Design the pad of a screw-in levelling foot for a games table.

It joins for good to a bought M8 x 45 hexagon screw, thread upward, whose head is 13 mm across flats and 5.3 mm high. People turn the foot by the pad, with their fingers, so the screw must never slip in it. Heights count from the floor: with the table at its normal level, the steel flange of the nut in the leg is 22.5 mm up, 22 mm across and on the screw's axis. The foot must be able to go in by at least 10 mm from there.

At worst it bears 1000 N, when somebody sits on a corner of the table. It stands on hard floors and carpet, must not scratch, and is visible. Four per table, so 20,000 a year.

Twenty thousand a year, a screw that may never slip and a floor that may not be scratched all point to black ABS moulded round the screw's head. The hexagon then drives the pad.

The pad is 12 mm high, which leaves 10.5 mm before it meets the nut. Its diameter of 57 mm gives fingers a good lever and spreads the load on carpet.

Solid plastic would sink and cool slowly, so it is a hollow cone with a 2.5 mm wall, six ribs and a 20 mm hub round the head. The screw pushes down on 2.7 mm of plastic under its head. Round the hexagon's 45 mm edge, that shears at 1000 / (45 x 2.7) = 8 MPa, which ABS can take.

The hub ends 1.5 mm above the floor, so the pad stands on its outer rim and doesn't rock. The top edges are rounded.

The model, in FreeCAD:

```python
"""Leveller pad. A cone, hollow and ribbed underneath, moulded over the head of its stud."""

import math

import FreeCAD as App
import Part
from FreeCAD import Vector

PAD_D, PAD_H, PAD_RIM, PAD_HUB_D = 57, 12, 4, 20
PAD_WALL, PAD_RIBS, STUD_Z = 2.5, 6, 9.5
BOLT_D = 8
STUD_L = 45
DRAFT = 1
ROOT_R = 0.6
RIB_T = 1.5


def revolved(*corners):
    """A half section, revolved, through (radius, height) or (radius, height, fillet)."""
    points = [Vector(corner[0], 0, corner[1]) for corner in corners]
    face = Part.Face(Part.makePolygon(points + points[:1]))
    solid = face.revolve(Vector(0, 0, 0), Vector(0, 0, 1), 360)
    for r, z, radius in (corner for corner in corners if len(corner) == 3):
        edges = [
            edge for edge in solid.Edges
            if isinstance(edge.Curve, Part.Circle)
            and abs(edge.Curve.Radius - r) < 1e-4
            and edge.Curve.Center.distanceToPoint(Vector(0, 0, z)) < 1e-4
        ]
        solid = solid.makeFillet(radius, edges)
    return solid


def make_leveller_stud():
    corner = Vector(13 / math.cos(math.radians(30)) / 2, 0, STUD_Z)
    points = [App.Rotation(Vector(0, 0, 1), 60 * i).multVec(corner) for i in range(6)]
    head = Part.Face(Part.makePolygon(points + points[:1])).extrude(Vector(0, 0, -5.3))
    return head.fuse(Part.makeCylinder(BOLT_D / 2, STUD_L, Vector(0, 0, STUD_Z)))


r, hub, base, crown = PAD_D / 2, PAD_HUB_D / 2, PAD_RIM - 2.5, PAD_H - PAD_WALL
stud = make_leveller_stud()

low = RIB_T / 2
high = low + crown * math.tan(math.radians(DRAFT))
section = Part.makePolygon([
    Vector(hub - 1, -low, base),
    Vector(hub - 1, low, base),
    Vector(hub - 1, high, base + crown),
    Vector(hub - 1, -high, base + crown),
    Vector(hub - 1, -low, base),
])
rib = Part.Face(section).extrude(Vector(r - hub - 1, 0, 0)).common(
    revolved((0, 0), (r - 1, 0), (r - 1, base + 0.5), (hub, crown + 1), (0, crown + 1))
)
ribs = [rib.rotated(Vector(0, 0, 0), Vector(0, 0, 1), 360 / PAD_RIBS * i) for i in range(PAD_RIBS)]
pad = revolved(
    (0, base), (hub - 0.2, base), (hub, crown - 0.2), (r - PAD_WALL - 0.1, base + 0.5, ROOT_R), (r - PAD_WALL, 0), (r, 0),
    (r - 0.1, PAD_RIM, 2), (hub, PAD_H, 3), (0, PAD_H),
)

result = pad.multiFuse(ribs).cut(stud).removeSplitter()
Part.show(result)
```
